At the back of a bathroom vanity, one rail under the stone counter also ties the cabinet to the house wall. Positions are from mid-length and from the rail's underside, which is 48 mm below the counter.

1. It spans 642 mm between two 60 mm posts, flush with their tops and with their rear faces, which stand against the wall.
2. A 12 mm back panel is glued up into it from below. The panel's top tongue is 9 mm thick and 6 mm high, 8 mm in from the rear face.
3. Wall studs lie 203 mm each side of the middle. The installer drives one 5 mm countersunk screw into each, from inside the cupboard. The cabinet may pull away from the wall with 200 N.
4. Corner blocks are screwed to the inner face at 253 mm each side, 35.5 mm up, with 20 mm of 4 mm screw in the rail.
5. An anti-tip strap hangs from one 3.9 x 22 mm screw on the inner face, 55 mm off the middle.
6. The counter may load mid-span with 900 N. Make 1,000 a year, for a damp room.

I use planed oak, 25 mm thick, which fills the 48 mm of height. A groove 9.2 mm wide and 7 mm deep runs the full length of the underside, so it is one straight pass, and the posts hide its open ends. With the groove taken out, 900 N at mid-span gives about 18 MPa, still modest for oak.

The groove also decides where the end dowels go. The two 8 mm holes are centred 18.5 and 36.5 mm up, which leaves 7.5 mm of wood above the groove and the same below the top face.

The stud holes are 5.5 mm, at half height, countersunk to 10 mm on the inside. If one screw took the whole 200 N, its head would press on about 55 mm² of oak with 3.6 MPa. Pilots for the strap and the corner blocks are 2.8 mm wide and 21 mm deep, so they stop 4 mm short of the rear face.

The part in CadQuery (millimetres):

```python
"""Rear top rail."""

import cadquery as cq

WIDTH = 762
POST = 60
LONG = WIDTH - 2 * POST
RAIL_H, RAIL_R = 48, 1
RAIL_T = 25
PANEL_IN = 8
TONGUE = 6
TONGUE_T = 9
PLAY = 0.2
GROOVE_W, GROOVE_DEEP = TONGUE_T + PLAY, TONGUE + 1
GROOVE_AT = PANEL_IN + TONGUE_T / 2
BLOCK_L = 120
BLOCK_T = 25
EAR_L = 34
BLOCK_SCREW = BLOCK_L - EAR_L / 2
PILOT = 2.8
PILOT_DEEP = 21
STUD_CENTRES, WALL_CLEAR, WALL_HEAD = 406, 5.5, 10  # for the installer's two 5 mm screws, into wall studs on 16 inch centres
STRAP_AT = (55, RAIL_H / 2)
DOWEL_D, DOWEL_L, DOWEL_PITCH = 8, 40, 18
DOWEL_DEEP = DOWEL_L / 2 + 1
TOP_DOWELS = [(RAIL_T / 2, (RAIL_H + GROOVE_DEEP + s * DOWEL_PITCH) / 2) for s in (-1, 1)]


def rail(length, width, height, dowels):
    """Along x, with its outer face on y = 0 and its underside on z = 0."""
    body = (
        cq.Workplane("XY")
        .box(length, width, height, centered=(True, False, False))
        .edges("|X")
        .fillet(RAIL_R)
    )
    for s in (-1, 1):
        holes = (
            cq.Workplane("YZ", origin=(s * length / 2, 0, 0))
            .pushPoints(dowels)
            .circle(DOWEL_D / 2)
            .extrude(-s * DOWEL_DEEP)
        )
        body = body.cut(holes)
    return body


def block_pilots(length):
    return [(s * (length / 2 + POST - RAIL_T - BLOCK_SCREW), RAIL_H - BLOCK_T / 2) for s in (-1, 1)]


REAR_PILOTS = block_pilots(LONG) + [STRAP_AT]
WALL_HOLES = [(RAIL_H / 2, s * STUD_CENTRES / 2) for s in (-1, 1)]  # (z, x)

pilots = (
    cq.Workplane("XZ", origin=(0, RAIL_T, 0))
    .pushPoints(REAR_PILOTS)
    .circle(PILOT / 2)
    .extrude(PILOT_DEEP)
)
groove = (
    cq.Workplane("XY", origin=(0, GROOVE_AT, 0))
    .box(LONG, GROOVE_W, GROOVE_DEEP, centered=(True, True, False))
)

result = (
    rail(LONG, RAIL_T, RAIL_H, TOP_DOWELS)
    .cut(pilots)
    .cut(groove)
    .copyWorkplane(cq.Workplane("ZX", origin=(0, RAIL_T, 0)))
    .pushPoints(WALL_HOLES)
    .cskHole(WALL_CLEAR, WALL_HEAD, 90)
)
```
